Hard plastic slips in a dusty hand. This part gives one side of a cordless router's grip and motor head a soft surface. Positions are x ahead of the spindle and z above the tool's floor.

- It lies on a rigid nylon housing half. The half's flat side is 25 mm from the seam, and it rounds off to the seam at front and back. Under the motor head the half ends at z 73.2; ahead of x −16.4 this edge steps up to z 84.3 and rises to 88.2 at the front. The skin must end there too.
- Both together make a wall of 2.8 mm, of which at least 1.5 mm must stay rigid. Their outer surfaces run flush.
- The grip leans 18° forward. Cover it up to about z 171 at the back and 185 at the front.
- Leave free: a switch window of 18.8 x 22.8 mm, centred at x −71.5, z 144.4 and leaning with the grip; a name panel with corners (x, z) at (−29.5, 88.5), (−1.5, 96), (−1.5, 102) and (−29.5, 102); three air slots above z 164, whose front ends step from x −91.5 at the lowest to −85 at the top.
- The hand presses with up to 100 N and must not push an edge loose.
- Yearly need: 50,000.

A separate sleeve could creep under a hand that presses with 100 N. I mould the skin in TPE straight onto the nylon half, as a second shot, so it is held over its whole area. The grade must be one made to bond to PA6, since common TPE does not stick to nylon.

It is 1.2 mm thick. On the flat side that leaves 2.8 − 1.2 = 1.6 mm of rigid wall underneath. On the rounded shoulders of the head's top the surfaces draw together: the whole wall is only about 2.4 mm there, and about 1.35 mm of it is rigid, 0.15 mm short of the need. So I ask the half's designer to thicken it inward by 0.2 mm there, to about 1.55 mm, and along the skin's back edge on the grip, where about 1.4 mm is left, to about 1.6 mm. The skin keeps its shape, since the half grows only on its inside. Round the outline, the edge ends at a full-depth step, not in a thin feather that a thumb could lift, and the outline's corners are rounded to 1.5 mm.

One piece covers the grip, then runs over the top and front of the motor head and back along its lower edge. The name panel lies in the bay between, and the air slots stay outside the outline. The switch window is the only hole.

Three nested grooves follow the shape of the grip. They are 0.8 mm wide and 0.4 mm deep, so they give the fingers edges to hold and still leave 0.8 mm of TPE under them.

All three break off 3 mm above the switch window and go on 3 mm below it. Unbroken, they would spoil its edge. The outermost would run along its back side, so the skin would be only 0.8 mm thick at that edge, with a sliver less than 0.1 mm wide at the lower end that a thumb could lift. The middle one would cut across the window, and the innermost would pass 0.6 mm in front of it.

The part in CadQuery (millimetres):

```python
"""Near skin."""

import math
from itertools import accumulate
import cadquery as cq

HALF_W = 25
SKIN_T = 1.2
GROOVE_DEPTH = 0.4
BACK = [(-89.5, 36, -77, 36), (-89.5, 52, -77, 52), (-89, 70, -77, 70), (-89, 87, -78, 87), (-92.5, 102, -82, 104),
        (-101, 116, -90, 119), (-106.5, 130, -94, 133), (-104.5, 146, -92, 146), (-97.5, 167, -84, 164),
        (-89.5, 187, -74, 183), (-79, 203.5, -64, 199), (-67.5, 219, -53, 214), (-59, 241, -45, 236)]
FRONT = [(-11.5, 228, -34, 234), (-18, 207, -41, 213), (-25, 186, -47, 192), (-31.5, 166, -52, 172), (-37, 149, -55, 154),
         (-39.5, 136, -57, 137), (-36.5, 127, -52, 122), (-28, 124, -35, 114.5), (-14, 124, -18, 114), (1, 124, -7, 114),
         (14, 121.5, -3, 113), (20.7, 113, -1.5, 110), (21.7, 98, -1, 98), (21.7, 84, -1, 84), (21.7, 60, -1, 60), (21.7, 36, -1, 36)]
CROWN_RISE, BACK_CROWN, FRONT_CROWN = (0, 0.55, 0.96, 1), (0, 0.06, 0.58, 1), (0, 0.05, 0.45, 1)
FOOT = [(-110, 25), (-110, 48.5), (-79.8, 48.5), (-76.8, 55.2), (-50.8, 55.2), (-46.6, 73.2), (-16.4, 73.2), (-16.4, 84.3),
        (-13.2, 86.5), (3, 88.2), (40, 88.2), (40, 25)]
SKIN = [(-20, 185.5), (-83.5, 171), (-87, 168), (-96, 135.5), (-94, 128.5), (-85.5, 111), (-78.5, 91.5), (-45.5, 113),
        (5.5, 114), (4.8, 96), (1, 93.5), (-42.5, 83.5), (-47.3, 66), (35, 66), (35, 140)]
GROOVES = [[(-24, 177.5), (-74, 166), (-86.5, 130.5), (-72.5, 100), (-50, 111.5), (-30, 130)],
           [(-26, 169.5), (-65, 160), (-78.3, 126), (-70, 107.5), (-52, 116.5), (-33, 133)],
           [(-28, 163.5), (-55.5, 157), (-69.7, 117.5), (-66.5, 114.5), (-52, 124.5), (-34, 139)]]
LEAN, MOUTH_AT = math.radians(18), (-43.5, 0, 211)
GRIP = cq.Plane(origin=MOUTH_AT, xDir=(math.cos(LEAN), 0, -math.sin(LEAN)), normal=(0, -1, 0))
SWITCH_AT = (-6, -72)
WINDOW = (18.5, 22.5)
GROOVE_GAP = 3  # from the window to the grooves


def prism(plane, points, depth, draft):
    """A clockwise polygon sunk from just over the flat side; it narrows by the draft."""
    inset = depth * math.tan(math.radians(draft))
    top = [cq.Vector(x, y, HALF_W + 0.5) for x, y in points]
    sides = [(b - a).normalized() for a, b in zip(top, top[1:] + top[:1])]
    inward = [cq.Vector(s.y, -s.x, 0) for s in sides]
    floor = [p + (m + n) * (inset / (1 + m.dot(n))) - cq.Vector(0, 0, depth)
             for p, m, n in zip(top, inward[-1:] + inward[:-1], inward)]
    top = [plane.toWorldCoords(p) for p in top]
    floor = [plane.toWorldCoords(p) for p in floor]
    outlines = [top, floor] + [[top[i - 1], top[i], floor[i], floor[i - 1]] for i in range(len(top))]
    faces = [cq.Face.makeFromWires(cq.Wire.makePolygon(o, close=True)) for o in outlines]
    return cq.Workplane(obj=cq.Solid.makeSolid(cq.Shell.makeShell(faces)))


def around(at, w, h):
    x0, x1, y0, y1 = at[0] - w / 2, at[0] + w / 2, at[1] - h / 2, at[1] + h / 2
    return [(x0, y0), (x0, y1), (x1, y1), (x1, y0)]


def bezier(poles, t):
    return sum(math.comb(3, k) * t ** k * (1 - t) ** (3 - k) * pole for k, pole in enumerate(poles))


def contour(inset, t):
    """The housing's outline between the seam (t = 0) and the flat side (t = 1), an inset under its surface."""
    edges, y = [], -(HALF_W - inset) * bezier(CROWN_RISE, t)
    for rows, crown in ((BACK, BACK_CROWN), (FRONT, FRONT_CROWN)):
        seam = [cq.Vector(x, y, z) for x, z, _, _ in rows]
        steps = [0.0, *accumulate((b - a).Length for a, b in zip(seam, seam[1:]))]
        line = cq.Edge.makeSpline(seam, parameters=steps)
        tangents = [line.tangentAt(s, mode="parameter") for s in steps]
        seam = [p + cq.Vector(d.z, 0, -d.x) * inset for p, d in zip(seam, tangents)]
        points = [p + (cq.Vector(r[2], y, r[3]) - p) * bezier(crown, t) for p, r in zip(seam, rows)]
        edges.append(cq.Edge.makeSpline(points, parameters=steps))
    back, front = edges
    return cq.Wire.assembleEdges([back, cq.Edge.makeLine(back.endPoint(), front.startPoint()),
                                  front, cq.Edge.makeLine(front.endPoint(), back.startPoint())])


def form(inset=0.0):
    return cq.Workplane(obj=cq.Solid.makeLoft([contour(inset, k / 7) for k in range(8)]))


def skin_room():
    room = cq.Workplane("XZ").polyline(SKIN).close().extrude(HALF_W + 1).edges("|Y").fillet(1.5)
    return room.cut(form(SKIN_T))


def grooves():
    outlines = []
    for points in GROOVES:
        line = cq.Wire.makePolygon([cq.Vector(x, 1, z) for x, z in points]).fillet(2.5)
        outlines += line.offset2D(0.4)
    cutter = cq.Workplane("XZ", origin=(0, 1, 0)).newObject(outlines).toPending().extrude(HALF_W + 2)
    margin = prism(GRIP, around(SWITCH_AT, *[w + 0.3 + 2 * GROOVE_GAP for w in WINDOW]), 4.5, 0)
    return cutter.cut(form(GROOVE_DEPTH)).cut(margin)


result = (
    form()
    .intersect(skin_room())
    .cut(prism(cq.Plane.named("XZ"), FOOT, HALF_W + 1, 1))
    .cut(prism(GRIP, around(SWITCH_AT, WINDOW[0] + 0.3, WINDOW[1] + 0.3), 4.5, 3))
    .cut(grooves())
)
```
